The lifting carriage of a 400 kg hand stacker runs on rollers up two round posts. This part provides both posts and joins them at the top. Heights are from the floor; "behind" is measured from the plane of the post axes.

- Post axes 496 mm apart, lower ends at 28 mm.
- Rollers will be turned to suit the posts. The upper ones bear on the rear, with centres rising to 1,649 mm.
- Each post takes two opposite horizontal forces of 6.4 kN, 149 mm apart in height, in the static overload test.
- A chain head rises midway between the posts to 1,780 mm. It reaches from 36 mm ahead to 82 mm behind, and its way must stay open.
- Two rear posts, 25.4 mm in diameter, stand 116 mm behind and 490 mm apart. They are welded under this part.
- Total height below 2 m; indoor use with some damp.
- 2,000 a year.

Each post sees a couple of 6.4 kN × 149 mm = 954 N·m. A solid 31.75 mm bar has a section modulus of 3,142 mm³, so one section taking it all reaches 304 MPa, within S355's yield. A tube of the same diameter with a 3 mm wall would reach 535 MPa.

I bend both posts and the top from one bright S355 bar, which leaves no weld in the rollers' track. The four bends have a radius of 63.5 mm, two bar diameters, which suits rotary draw bending. With the top's centreline at 1,712 mm, the posts stay straight to 1,648.5 mm, practically the upper rollers' highest point.

The top runs backward from each post and crosses 192 mm behind them, well clear of the chain head. This depth also leaves 65 mm of straight bar on each side, where the rear posts are welded. Hard chrome gives the rollers a wear-resistant track and keeps off rust.

CAD program (OpenSCAD, mm):

```openscad
// Guide hoop.

$fn = 96;

CLEARANCE = 28;
POST_D = 31.75;
POST_Y = 248;
MAST_TOP = 1712;
HOOP_X = -192;
HOOP_R = 63.5;
eps = 0.01;

module run(length, center = false) {
    cylinder(d = POST_D, h = length, center = center);
}

module bend() {
    rotate_extrude(angle = 90)
        translate([HOOP_R, 0])
            circle(d = POST_D);
}

module side() {
    translate([0, -POST_Y, CLEARANCE])
        run(MAST_TOP - HOOP_R - CLEARANCE + eps);

    translate([-HOOP_R, -POST_Y, MAST_TOP - HOOP_R])
        rotate([90, 0, 0])
            bend();

    translate([HOOP_X + HOOP_R - eps, -POST_Y, MAST_TOP])
        rotate([0, 90, 0])
            run(-HOOP_X - 2 * HOOP_R + 2 * eps);

    translate([HOOP_X + HOOP_R, -POST_Y + HOOP_R, MAST_TOP])
        rotate([0, 0, 180])
            bend();
}

// Straight runs joined by tangent arcs at the square corners
union() {
    side();
    mirror([0, 1, 0]) side();

    translate([HOOP_X, 0, MAST_TOP])
        rotate([90, 0, 0])
            run(2 * (POST_Y - HOOP_R + eps), center = true);
}
```
